- Round cap on a toy truck's steering box. It holds the steering sensor, and turning it by hand sets straight ahead.
- Datum: the steering shaft's axis and the floor of a round recess in the box's lid, 22.8 wide and 0.6 deep; z up; mm.
- Sensor: 11 × 12 × 2.1, lying on that floor. Its rotor is on the axis, and its body reaches 5.5 from the axis on three sides and 6.5 on the fourth. There, three 0.8 mm leads leave at 2.5 pitch, centred 1.05 up. They must not be pulled off.
- Adjustment: 8° each way, then locked by one 2.5 × 8 pan-head screw in the lid, 8.6 from the axis. Its head is 4.75 wide and 2.1 high.
- Room: up to z = 7.
- Set by a parent without special tools. Knocks and dust. 50,000 a year.

The cap is an ABS moulding, 22.6 mm across, so it turns in the recess with 0.2 of play. It is 5.8 mm high.

Underneath, two stepped blocks take the sensor's body between them, 11.2 mm apart, and keep it down at z = 2.15. Its other two sides are free, and there the rotor keeps it in place. Turn the cap and the body turns round its rotor, which shifts the centre. A shallow way at the edge is 1.2 mm high, which leaves 0.6 mm above the lid's rim and pinches the leads by 0.2 mm once the screw is tight. A way 1.4 mm high would leave 0.8 mm, just the thickness of the leads. The cap then wouldn't grip them, and a pull would go straight to the sensor's tabs. A pull on the pinched leads still has to be tested.

The screw passes through a curved slot, 2.8 mm wide, that allows 8° each way. Its head bears on a seat at z = 3.4 and so ends below the top, out of the way of knocks. One screw both holds the cap and locks the setting.

On top are a slot for a screwdriver and a raised pointer. The rest is cored out, and the upper edge is rounded by 1.2 mm.

The part in FreeCAD (millimetres):

```python
"""Trim cap. The origin is on its axis, at its foot; the screw lies toward -x. It holds the potentiometer, so turning it sets the straight-ahead."""

import math
import FreeCAD as App
import Part
from FreeCAD import Vector

WALL = 1.8
DRAFT = 0.6
CLEAR = 2.8
HEAD_ROOM = 5.3
TRIM_D, TRIM_Z, TRIM_TOP, TRIM_SEAT = 22.6, 38.2, 44, 41.6  # the cap turns in a recess of the lid, and one screw clamps it
TRIM_SCREW_R = 8.6
TRIM_SWING = 8
SENSOR = (11, 12, 2.1)
SENSOR_TABS = (-2.5, 0, 2.5)
ORIGIN, X, Z = Vector(0, 0, 0), Vector(1, 0, 0), Vector(0, 0, 1)


def narrowing(z0, z1, draft):
    """How far a drafted side leans in between z0 and z1."""
    return abs(z1 - z0) * math.tan(math.radians(draft))


def section(width, z0, z1, draft):
    """The upright cross-section of a slot, on XZ; it is width across at z0."""
    base = width / 2
    tip = base - narrowing(z0, z1, draft)
    points = [Vector(-base, 0, z0), Vector(base, 0, z0), Vector(tip, 0, z1), Vector(-tip, 0, z1)]
    return Part.Face(Part.makePolygon(points + points[:1]))


def slot_end(width, z0, z1, draft, turn):
    """The round end of a slot: half a peg on the +y side, turned about its axis."""
    base = width / 2
    tip = base - narrowing(z0, z1, draft)
    points = [Vector(0, 0, z0), Vector(base, 0, z0), Vector(tip, 0, z1), Vector(0, 0, z1)]
    half = Part.Face(Part.makePolygon(points + points[:1])).revolve(ORIGIN, Z, 180)
    return half.rotated(ORIGIN, Z, turn)


def slot(x0, x1, y, width, z0, z1, draft=DRAFT):
    """A slot along x, with its end centres at x0 and x1; it narrows from z0 to z1 by the draft."""
    middle = section(width, z0, z1, draft).rotated(ORIGIN, Z, 90).translated(Vector(x0, y, 0))
    middle = middle.extrude(Vector(x1 - x0, 0, 0))
    first = slot_end(width, z0, z1, draft, 90).translated(Vector(x0, y, 0))
    last = slot_end(width, z0, z1, draft, -90).translated(Vector(x1, y, 0))
    return middle.multiFuse([first, last]).removeSplitter()


def arc_slot(r, middle, swing, width, z0, z1, draft=DRAFT):
    """A slot around the axis, swing degrees to each side of middle; it narrows from z0 to z1 by the draft."""
    out = Vector(r, 0, 0)
    arc = section(width, z0, z1, draft).translated(out).revolve(ORIGIN, Z, 2 * swing)
    first = slot_end(width, z0, z1, draft, 180).translated(out)
    last = slot_end(width, z0, z1, draft, 0).translated(out).rotated(ORIGIN, Z, 2 * swing)
    return arc.multiFuse([first, last]).removeSplitter().rotated(ORIGIN, Z, middle - swing)


def peg(d, z0, z1, draft=DRAFT):
    """A round boss or hole, d across at z0; it narrows toward z1 by the draft."""
    tip = d / 2 - narrowing(z0, z1, draft)
    return Part.makeCone(d / 2, tip, abs(z1 - z0), Vector(0, 0, z0), Vector(0, 0, math.copysign(1, z1 - z0)))


high, seat_z, (wide, long, thick) = TRIM_TOP - TRIM_Z, TRIM_SEAT - TRIM_Z, SENSOR

hollow = peg(TRIM_D - 3, 0, high - WALL, draft=3)
hollow = hollow.cut(arc_slot(TRIM_SCREW_R, 180, TRIM_SWING, HEAD_ROOM + 3, high, 0))
lean = narrowing(high, 0, DRAFT)
x0, x1 = wide / 2 - 0.8, wide / 2 + 1.5
rib = Part.makeWedge(x0 + lean, 0, -3.5 + lean, -3.5, x0, x1 - lean, high, 3.5 - lean, 3.5, x1)
hollow = hollow.cut(rib.rotated(ORIGIN, X, 90))
pocket = Part.makeBox(wide + 0.2, long + 0.2, thick + 0.05, Vector(-wide / 2 - 0.1, -wide / 2 - 0.1, 0))
pocket = pocket.makeFillet(1, [e for e in pocket.Edges if e.BoundBox.ZLength > 1])
hollow = hollow.fuse(pocket).removeSplitter()

cap = peg(TRIM_D, 0, high, draft=3)
cap = cap.makeFillet(1.2, [e for e in cap.Edges if e.CenterOfMass.z > high - 0.01])
cap = cap.cut(hollow)
for r in (TRIM_SCREW_R, TRIM_SCREW_R + 2):
    cap = cap.cut(arc_slot(r, 180, TRIM_SWING, HEAD_ROOM, seat_z, high, 0))
cap = cap.cut(arc_slot(TRIM_SCREW_R, 180, TRIM_SWING, CLEAR, 0, seat_z, 0))
x0, x1, y0 = SENSOR_TABS[0] - 0.8, SENSOR_TABS[2] + 0.8, long - wide / 2
cap = cap.cut(Part.makeBox(x1 - x0, TRIM_D - y0, thick / 2 + 0.15, Vector(x0, y0, 0)))  # the way out for the three leads, low enough to pinch them on the lid's rim
cap = cap.cut(peg(9, high, high - 0.4, 30))
cap = cap.cut(slot(-3, 5, 6.8, 1.6, high, high - 0.7, 0))
cap = cap.fuse(slot(7.2, 9, 0, 1.6, high - 0.3, high + 0.8, draft=5))  # pointer

result = cap.removeSplitter()
Part.show(result)
```
